- Carries power from the first to the middle stage of a cart's gear unit.
- Datum: the outer face of the first bearing. Bearings 25 × 52 × 15 mm stand at 0 to 15 and 119 to 134 mm.
- A pressed-on gear, 28 mm bore and 22 mm wide, sits at 63 to 85 mm. Its key is 8 × 7 × 18 mm, 4 mm deep in the shaft. A spacer fills the room from there to the second bearing.
- The shaft must drive a left-hand gear of module 2, 81 teeth and 12° helix, at 21 to 53 mm, with 101.2 mm between axes and a ratio of 4.5:1.
- The pressed-on gear has a right-hand helix.
- 62 N m, 125 N m at peak, both ways, at 337 rpm, in oil.
- 100 pieces a year.

A ratio of 4.5 to 81 teeth asks for 18, and their root circle is only 31.8 mm. A separate pinion would have almost no wall left over a shaft, so the teeth are cut in the shaft itself.

They run from 19 to 55 mm, 2 mm past the mating gear at both sides. Their right-hand helix matches the pressed-on gear's, so the two axial forces oppose each other. Next to them the shaft is 31.5 mm, just under the root, which lets the hob run out.

That step is also the shoulder for the first bearing and for the gear. The gear's 28.04 mm seat stops 1 mm short of its face, so the spacer clamps the gear and not the shaft.

The corners of the keyseat's floor have a radius of 0.2 mm. One of 0.5 mm would notch the shaft less, but a standard 8 × 7 mm key has chamfers of only 0.25 to 0.4 mm and would ride on it. The radius may be 0.25 mm at most, which leaves the cutter 0.05 mm.

At peak the teeth push with 6.8 kN, which bends the pinion's root by 150 N m, about 48 MPa before radial forces and the other gear's smaller push. The 28 mm gear seat is worse off at its shoulder: the other gear's 1.8 kN acts the same way, and together they bend it by 152 N m, about 70 MPa before radial forces and the corner's notch effect. At the seat's other end, 84 mm along, the step down to 25 mm is bent by only 115 N m, but being thinner it takes about 75 MPa, again before radial forces and notch effect. 16MnCr5 is turned, hobbed and case-hardened, and the seats are ground.

CAD program (CadQuery, mm):

```python
"""Second shaft. The first bearing's outer face lies on z = 21."""

import math
import cadquery as cq

SMALL_PRESS = 0.04
K5_FIT = 0.01
KEY_R = 0.2  # in the corners of the keyseat's floor; the key's chamfers are 0.25 at least
SHORT_KEY = (8, 7, 18, 4, 3.3)
HELIX, BACKLASH = 12, 0.15
SECOND_PINION = (2, 18, 1, 58, 36)
SECOND_GEAR = (1.5, 89, 1, 95, 22)


def pitch_d(gear):
    return gear[0] * gear[1] / math.cos(math.radians(HELIX))


def tip_d(gear):
    return pitch_d(gear) + 2 * gear[0]


def faces_of(gear):
    return gear[3] - gear[4] / 2, gear[3] + gear[4] / 2


HALF_H = 88
BOSS_TOP = 36
FRONT_AT = 2 * HALF_H - BOSS_TOP
SECOND_BEARING = (25, 52, 15)
SECOND_SEAT = 28
SECOND_SHAFT = [(SECOND_BEARING[0] + K5_FIT, BOSS_TOP - SECOND_BEARING[2], BOSS_TOP), (31.5, BOSS_TOP, faces_of(SECOND_GEAR)[0]),
                (SECOND_SEAT + SMALL_PRESS, faces_of(SECOND_GEAR)[0], faces_of(SECOND_GEAR)[1] - 1), (SECOND_BEARING[0] + K5_FIT, faces_of(SECOND_GEAR)[1] - 1, FRONT_AT + SECOND_BEARING[2])]
SECOND_KEYSEAT = (SHORT_KEY, SECOND_SEAT, SECOND_GEAR[3] - 0.5)


def polar(r, degrees):
    return r * math.cos(math.radians(degrees)), r * math.sin(math.radians(degrees))


def half_section(points):
    """The sketch that a round piece is revolved from: corners as (radius, z)."""
    return cq.Workplane("XZ").polyline(points).close()


def shaft_outline(steps, lead=1.0):
    """Corners (radius, z) of a stepped shaft, with a lead-in on each step that a part slides over."""
    points = []
    for k, (d, low, high) in enumerate(steps):
        below = d - steps[k - 1][0] if k else d
        above = d - steps[k + 1][0] if k + 1 < len(steps) else d
        for rise, z, way in ((below, low, 1), (above, high, -1)):
            c = min(lead if rise == d else lead / 2, rise / 4)
            points += [(d / 2 - c, z), (d / 2, z + way * c)][::way] if rise > 0 else [(d / 2, z)]
    return points


def solid_shaft(steps):
    section = half_section([(0, steps[0][1]), *shaft_outline(steps), (0, steps[-1][2])])
    return section.revolve(360, (0, 0), (0, 1))


def keyseat(key, d, z):
    """The room of a key in a shaft along z, open toward +x."""
    floor = cq.Plane(origin=(d / 2 - key[3], 0, z), xDir=(0, 0, 1), normal=(1, 0, 0))
    return (
        cq.Workplane(floor)
        .slot2D(key[2], key[0])
        .extrude(key[3] + 1)
        .faces("<X")
        .edges()
        .fillet(KEY_R)
    )


def teeth(gear):
    """Helical involute teeth, 20 degrees; at mid-width one tooth points along +x."""
    module, count, hand, _, width = gear
    r, tip = pitch_d(gear) / 2, tip_d(gear) / 2
    pressure = math.atan(math.tan(math.radians(20)) / math.cos(math.radians(HELIX)))
    base, root = r * math.cos(pressure), r - 1.25 * module
    twist = math.degrees(hand * width * math.tan(math.radians(HELIX)) / r)

    def half_tooth(radius):
        roll = math.acos(min(1, base / radius))
        return math.degrees((math.pi * r / count - BACKLASH) / (2 * r) + math.tan(pressure) - pressure - math.tan(roll) + roll)

    start = max(base, root + 0.3 * module)
    flank = [(root, half_tooth(root) + math.degrees(0.15 * module / root))]
    for t in (0, 0.2, 0.45, 0.7, 1):
        q = start + (tip - start) * t
        flank.append((q, half_tooth(q)))

    section = cq.Workplane("XY", origin=(0, 0, faces_of(gear)[0])).moveTo(*polar(root, -twist / 2 - flank[0][1]))
    for k in range(count):
        middle, step = 360 * k / count - twist / 2, 360 / count
        section = (
            section
            .spline([polar(q, middle - a) for q, a in flank[1:]], includeCurrent=True)
            .threePointArc(polar(tip, middle), polar(tip, middle + flank[-1][1]))
            .spline([polar(q, middle + a) for q, a in flank[-2::-1]], includeCurrent=True)
            .threePointArc(polar(root, middle + step / 2), polar(root, middle + step - flank[0][1]))
        )
    return section.close().twistExtrude(width, twist)


steps = SECOND_SHAFT
pinion = SECOND_PINION
seat = SECOND_KEYSEAT

result = solid_shaft(steps).cut(keyseat(*seat)).union(teeth(pinion))
```
